Camera housings on an outdoor robot have a flat cover at each end, and I need the seal that goes under it: 800 a year, for IP54, in sun and from −20 to 40 °C.

From the housing's centre, the tube's end is 84 wide and 96 high with 22 mm corner bevels. Its walls are 3 thick, except one side wall of 8 and a rib of 6 at top and bottom. Four M3 screws at 70 × 44 pass into bosses 10 across that stand inside the wall. The covers have the tube's outline: one is 10 thick, the other a 3 mm sheet. Screw torque is small, so don't ask for much squeeze.

Fitters will change seals in the yard. They shouldn't have to think about which end, side or face they have in hand.

The seal is a flat ring cut from EPDM sheet, which stands sun and frost and needs no mould.

Its outer edge follows the tube. Inside, it keeps a land 3 wide all round, also along the 8 mm wall. That leaves some of the thick wall bare, but it makes the ring symmetrical, so it fits either end, either side and either way up.

At each screw the land widens into the 10 mm boss, with a 3.4 hole. The rubber then surrounds every screw, and water that creeps along a thread still meets a seal.

The sheet is 1.5 thick and is squeezed to 1.2. A fifth of its thickness is enough for splashes, and a narrow land keeps the force low: about 3 N per mm of its length, in rubber of 50 Shore A.

Even so, the 3 mm cover doesn't stay flat. Its top and bottom edges stand 26 beyond the screws. There the rubber pushes with some 5.4 N m about each pair of screws and lifts an aluminium sheet by about 0.15. That takes half of the squeeze and leaves too little for the rubber's set and an uneven sheet. Make this cover 5 thick: it is then 4.6 times as stiff and lifts by only about 0.05. M3 × 12 screws still reach 5.8 into the tube.

The part in FreeCAD (millimetres):

```python
"""Octagon gasket."""

import math

import FreeCAD as App
import Part
from FreeCAD import Vector

CLEAR = {2: 2.4, 3: 3.4, 4: 4.5, 5: 5.5, 6: 6.6, 8: 9}
SIDES = (-1, 1)  # left and right, seen from the front
GASKET_T = 1.5
OCTAGON = (84, 96)
OCTAGON_BEVEL = 22
TUBE_WALL = 3
PORT_D = 9
OCTAGON_PORTS = (70, 44)


def arc(x, y, r, start, end):
    """Three points of an arc, from one angle to another."""
    angles = [math.radians(a) for a in (start, (start + end) / 2, end)]
    return [Vector(x + r * math.cos(a), y + r * math.sin(a), -GASKET_T) for a in angles]


def prism(quarter):
    """A plate from the arcs of its first quadrant, mirrored about x and y and joined by lines."""
    arcs = []
    for i, j in ((1, 1), (-1, 1), (-1, -1), (1, -1)):
        part = [[Vector(i * p.x, j * p.y, p.z) for p in points] for points in quarter]
        if i * j < 0:
            part = [points[::-1] for points in reversed(part)]
        arcs += part
    edges = []
    for points, following in zip(arcs, arcs[1:] + arcs[:1]):
        edges.append(Part.Arc(*points).toShape())
        if points[-1].distanceToPoint(following[0]) > 1e-6:
            edges.append(Part.LineSegment(points[-1], following[0]).toShape())
    return Part.Face(Part.Wire(edges)).extrude(Vector(0, 0, GASKET_T))


def octagon(wide, high, bevel, r=3):
    """The rounded corners of an octagon's first quadrant."""
    setback = r * math.tan(math.radians(22.5))
    return [
        arc(wide / 2 - r, high / 2 - bevel - setback, r, 0, 45),
        arc(wide / 2 - bevel - setback, high / 2 - r, r, 45, 90),
    ]


def ported(wide, high, bevel, ports, d, r=1):
    """The first quadrant of the room in a tube, with a boss for a screw at each port."""
    x, y = ports[0] / 2, ports[1] / 2
    reach = d / 2 + r
    # the boss covers the octagon's corner at the side, and runs into the side and the bevel
    low = 360 - math.degrees(math.acos((wide / 2 - r - x) / reach))
    to_bevel = (wide / 2 + high / 2 - bevel - x - y) / math.sqrt(2)
    top = 45 + math.degrees(math.acos((to_bevel - r) / reach))

    def corner(angle):
        a = math.radians(angle)
        return x + reach * math.cos(a), y + reach * math.sin(a)

    return [
        arc(*corner(low), r, 0, low - 180),
        arc(x, y, d / 2, low, top),
        arc(*corner(top), r, top - 180, 45),
        octagon(wide, high, bevel)[1],
    ]


room = prism(ported(OCTAGON[0] - 2 * TUBE_WALL, OCTAGON[1] - 2 * TUBE_WALL,
                    OCTAGON_BEVEL - 0.6 * TUBE_WALL, OCTAGON_PORTS, PORT_D + 1))
gasket = prism(octagon(*OCTAGON, OCTAGON_BEVEL)).cut(room)
for j in SIDES:
    for i in SIDES:
        at = Vector(i * OCTAGON_PORTS[0] / 2, j * OCTAGON_PORTS[1] / 2, -GASKET_T)
        gasket = gasket.cut(Part.makeCylinder(CLEAR[3] / 2, GASKET_T, at))

result = gasket
Part.show(result)
```
